A robot arm of about 35 kg stands on a 90 mm square steel column with 4 mm walls, and this part joins the two. Measured from the arm's vertical axis, which is also the column's, the arm's foot brings four M8 screws at (±86, ±94) mm and locates on two 8 mm pins at (0, -100) and (-88, 60). The arm can tip its foot with up to 550 N m in any direction. Everything must stay within 140 mm of the axis on each side, in a dusty workshop where people brush past. We need 200 a year.

The screws lie well outside the column, so this is a plate in bending. Tipped forwards, two screws each pull 550 / (2 x 0.188) = 1.5 kN, 49 mm outside the column's wall. If only the 90 mm next to the column carries that, 12 mm of S235 sees about 66 MPa. At 6 mm it would be over 260 MPa, beyond yield.

Twelve millimetres also gives the M8 threads one and a half diameters, so no nuts are needed underneath. The plate is 244 x 254 mm, which leaves at least 30 mm from each screw to the edge. It is laser-cut, because the outline is simple and steel of this grade welds straight to the column. The threads and the two reamed pin holes are drilled in a jig, since a laser's edge is too rough for them. All go right through. Corners have a 6 mm radius, and both rims a 0.4 mm chamfer for hands and for the paint.

CAD program (CadQuery, mm):

```python
"""Pedestal plate."""

import cadquery as cq

BREAK = 0.4  # on cut edges that a hand meets
PLATE_W, PLATE_L, PLATE_T, PLATE_R, PLATE_Y = 244, 254, 12, 6, 3
FOOT_BOLTS = ((86, -94), (86, 94), (-86, 94), (-86, -94))
FOOT_DOWELS = ((0, -100), (-88, 60))

plate = (
    cq.Workplane("XY", origin=(0, PLATE_Y, 0))
    .rect(PLATE_W, PLATE_L)
    .extrude(-PLATE_T)
    .edges("|Z")
    .fillet(PLATE_R)
    .faces("<Z or >Z")
    .edges()
    .chamfer(BREAK)
)

plate = (
    plate.faces(">Z")
    .workplane(origin=(0, 0, 0))
    .pushPoints(FOOT_BOLTS)
    .hole(8)
    .faces(">Z")
    .workplane(origin=(0, 0, 0))
    .pushPoints(FOOT_DOWELS)
    .hole(8)
)

result = plate
```
